This part closes the end of a small worm drive and keeps the worm's ball bearing in its seat against 345 N of thrust. Everything is measured from the worm's axis. The bearing lies flush with the gear case's end face; its outer ring spans 7.8 to 13 mm in diameter, while the inner ring and a 7 mm washer turn. Three M2.5 screws pass through on a 9 mm radius, at the two sides and opposite the worm wheel, and go on through the case into the motor. A cover's open end must be shut as well: it reaches from 13.2 mm on the side away from the wheel to 33 mm on the wheel's side, 13.3 mm to the back and 12.5 mm to the front. A key must reach the worm's end screw. 150 are needed a year.

All its work lies in one plane, so a flat plate cut by laser is enough. Aluminium 5052-H32 cuts cleanly and is anodised black.

The plate measures 46.2 x 25.75 mm and follows the cover's open end, with corners of 2.5 mm at the back and 1 mm at the front.

A 9 mm hole in line with the worm does two things. It lets the key in, and it clears the turning inner ring and washer, so the plate touches only the bearing's outer ring, over a band 2 mm wide.

The thickness is 2 mm. The screws stand only 2.5 mm outside the bearing's edge, so the thrust has a short way to them. Their holes are 2.9 mm. There is none on the wheel's side, as it would run into the worm wheel. The bearing's ring presses there too, so the two side screws, which stand on a line through the worm's axis, carry nearly all the thrust, about 173 N each. Midway between them this bends the plate with 173 N x 5.5 mm = 950 N mm. Some 14.5 mm of its width takes that at 98 MPa, half the alloy's yield strength of 193 MPa. That width reaches 13.2 mm from the worm's axis to either side; only farther out, on the wheel's side, does the plate do no more than close the cover.

The model, in build123d:

```python
"""End plate."""

import math
from build123d import *

def toward(point, length, angle):
    """The point that lies length away from point, at angle from +x."""
    return (point[0] + length * math.cos(math.radians(angle)), point[1] + length * math.sin(math.radians(angle)))


def heading(a, b):
    return math.degrees(math.atan2(b[1] - a[1], b[0] - a[0]))


M2_5 = 2.5
M3 = 3
M4 = 4
CLEAR = {M2_5: 2.9, M3: 3.4, M4: 4.5}  # clearance holes
GAP = 10
PLATE_T = 6
MOTOR_Z = -23.7
MOTOR_PCD = 18
END_T = 2
END_HOLE_D = 9
COVER_BACK = -37
COVER_EDGE = 2.5
COVER_GAP = 0.25
COVER_BOX = [(-11.8, -10.2, 3), (17, -10.2, 3), (17, 30, 3), (2, 30, 3), (-11.8, 27.2, 3)]


def runs(circles):
    """The straight run from each circle of an outline to the next, as (start, end, direction)."""
    found = []
    for a, b in zip(circles, circles[1:] + circles[:1]):
        way = heading(a, b) - math.degrees(math.asin(round((b[2] - a[2]) / math.dist(a[:2], b[:2]), 12)))
        found.append((toward(a, a[2], way - 90), toward(b, b[2], way - 90), way))
    return found


def outline(circles):
    """A sketch of straight runs and the arcs between them."""
    straight = runs(circles)
    with BuildSketch() as sketch:
        with BuildLine():
            for circle, before, after in zip(circles, straight[-1:] + straight, straight):
                if circle[2]:
                    TangentArc(before[1], after[0], tangent=toward((0, 0), 1, before[2]))
                if math.dist(after[0], after[1]) > 0.001:
                    Line(after[0], after[1])
        make_face()
    return sketch.sketch


MOTOR_SCREWS = [toward((0, 0), MOTOR_PCD / 2, angle) for angle in (90, 180, 270)]
PLATE_FACE = GAP / 2 + PLATE_T
COVER_RIM = -PLATE_FACE - COVER_GAP


def end_plate_outline():
    low, high, back, front = COVER_BOX[1][1] - COVER_BOX[1][2], COVER_BOX[2][1] + COVER_BOX[2][2], COVER_BACK - MOTOR_Z, COVER_RIM - MOTOR_Z
    return outline([(low + COVER_EDGE, back + COVER_EDGE, COVER_EDGE), (high - COVER_EDGE, back + COVER_EDGE, COVER_EDGE), (high - 1, front - 1, 1), (low + 1, front - 1, 1)])


with BuildPart() as part:
    extrude(end_plate_outline(), END_T, dir=(0, 0, 1))
    Hole(END_HOLE_D / 2)  # a key in the worm's end screw turns the drive by hand, without current
    with Locations(*MOTOR_SCREWS):
        Hole(CLEAR[M2_5] / 2)

result = part.part
```
